- Holds the motor that turns a drone's stabilised camera about the vertical. Motor, camera and linkage hang from it, about 0.2 kg, so 10 N in a 5 g landing.
- Datum: the yaw axis, at the top of four posts in a plastic tray. The posts have M2 threads at (±13.5, ±17.3) mm.
- The motor is 28 mm across and comes in from below. Its flat end must sit 13 mm above the datum. It has four M2 threads on a 14 mm circle, at 45° to the aircraft's length.
- Leads pass up through the hollow shaft and need an 8 mm rubber bush. The motor's own lead leaves its end face 6.6 mm behind the axis, and its plug has to pass.
- A lid with a 35.2 mm opening lies 3.8 mm above the datum. Higher up, the housing stands in a 40 x 42 mm window and swings on rubber mounts.
- The motor runs warm. 20,000 a year.

The motor needs a stiff seat and a way to lose heat, which speaks for aluminium. At 20,000 a year I die-cast it in A380, drill the screw holes and paint it.

It is a cup, open below, with walls of about 1.6 mm and a 1.5 mm ceiling that the motor is screwed to. The bore is 28.6 mm at the top and widens downward by 2.5° a side, so the core draws and the motor finds its way in. A chamfer eases the mouth.

Round the outside stand 28 low fins, which enlarge the surface that sheds heat. Over them it measures 34.4 mm: it passes the lid's opening, and has 2.8 mm or more to swing in the window.

Four lugs reach out to the posts. At 1.9 mm thick they leave room for a 1.6 mm screw head under the lid. The ceiling has the bush's hole on the axis, and a 3.2 mm slot that is open to the rear, so lead and plug slip through.

CAD program (CadQuery, mm):

```python
"""Yaw housing, about the yaw axis. x points forward; the datum, the top of the posts, lies at z = 80."""

import math
import cadquery as cq

DRAFT = 1
LEAD_IN = 0.4
SMALL_CLEAR = 2.2
PAD_Z = 98.7  # a height above the part, from which the screw holes are cut
TRAY_POSTS = 80
HOUSING_D, HOUSING_RIBS, HOUSING_LUGS, LUG_T = 32.6, 28, (22, 38), 1.9
GIMBAL_MOTOR = (28, 18.5)
GIMBAL_PCD = 14
LEAD_SLOT = (5.6, 3.2)
MOUNT_T = 1.5  # under the gimbal motors' screws
YAW_ARM_Z = (70.8, 74.5)
BUSH_D = 8


def lean(height, angle=DRAFT):
    return abs(height) * math.tan(math.radians(angle))


def polar(r, angle):
    return r * math.cos(math.radians(angle)), r * math.sin(math.radians(angle))


def four_corners(x, y):
    return [(x, y), (-x, y), (x, -y), (-x, -y)]


def turned(points):
    """A body of revolution from (radius, height) points."""
    return cq.Workplane("XZ").polyline(points).close().revolve(360, (0, 0, 0), (0, 1, 0))


def post(root, tip, d, angle):
    """A boss or a core pin along z, d across at its tip."""
    return turned([(0, root), (d / 2 + lean(tip - root, angle), root), (d / 2, tip), (0, tip)])


def lead_in(d, face, way):
    """The chamfer at the mouth of a bore about the z axis; way points out of the bore."""
    deep = face - way * (LEAD_IN + 0.3)
    return turned([(0, face + way * 0.3), (d / 2 + LEAD_IN + 0.3, face + way * 0.3), (d / 2 - 0.3, deep), (0, deep)])


def housing_lugs():
    r, angle = HOUSING_LUGS
    return four_corners(*polar(r, 90 - angle))


def motor_screws():
    return four_corners(*polar(GIMBAL_PCD / 2, 45))


def lead_slot():
    """The yaw motor's lead leaves through the cup's ceiling, to the rear."""
    seat, (start, width) = YAW_ARM_Z[1] + GIMBAL_MOTOR[1], LEAD_SLOT
    x0, x1 = -HOUSING_D, -start + 0.1
    profile = cq.Sketch().rect(x1 - x0, width + 0.2).vertices().fillet(1.2)
    return (
        cq.Workplane("XY", origin=((x0 + x1) / 2, 0, seat + MOUNT_T + 0.5))
        .placeSketch(profile)
        .extrude(-(MOUNT_T + 1.5), taper=3)
    )


def yaw_housing_casting():
    """The ribbed cup over the yaw motor, about the yaw axis."""
    seat, r = YAW_ARM_Z[1] + GIMBAL_MOTOR[1], HOUSING_D / 2
    housing = post(TRAY_POSTS, seat + MOUNT_T, HOUSING_D - 0.6, 1.5)

    ribs = (
        cq.Workplane("XY", origin=(0, 0, TRAY_POSTS))
        .polarArray(r - 0.3, 0, 360, HOUSING_RIBS)
        .rect(2.4, 2)
        .extrude(seat - TRAY_POSTS, taper=1.5)
    )
    housing = housing.union(ribs)

    reach = HOUSING_LUGS[0]
    lug = (
        cq.Workplane("XY", origin=(0, 0, TRAY_POSTS))
        .center(reach * 0.89, 0)
        .slot2D(reach * 0.22 + 5.4, 5.4)
        .extrude(LUG_T, taper=3)
    )
    for x, y in housing_lugs():
        housing = housing.union(lug.rotate((0, 0, 0), (0, 0, 1), math.degrees(math.atan2(y, x))))

    bore = GIMBAL_MOTOR[0] + 0.6
    return (
        housing.cut(post(TRAY_POSTS - 1, seat, bore, 2.5))
        .cut(post(seat + 3, seat - 1, BUSH_D, 3))
        .cut(lead_in(bore + 2 * lean(seat - TRAY_POSTS, 2.5), TRAY_POSTS, -1))
        .cut(lead_slot())
    )


result = (
    yaw_housing_casting()
    .copyWorkplane(cq.Workplane("XY", origin=(0, 0, PAD_Z)))
    .pushPoints(motor_screws() + housing_lugs())
    .hole(SMALL_CLEAR, 20)
)
```
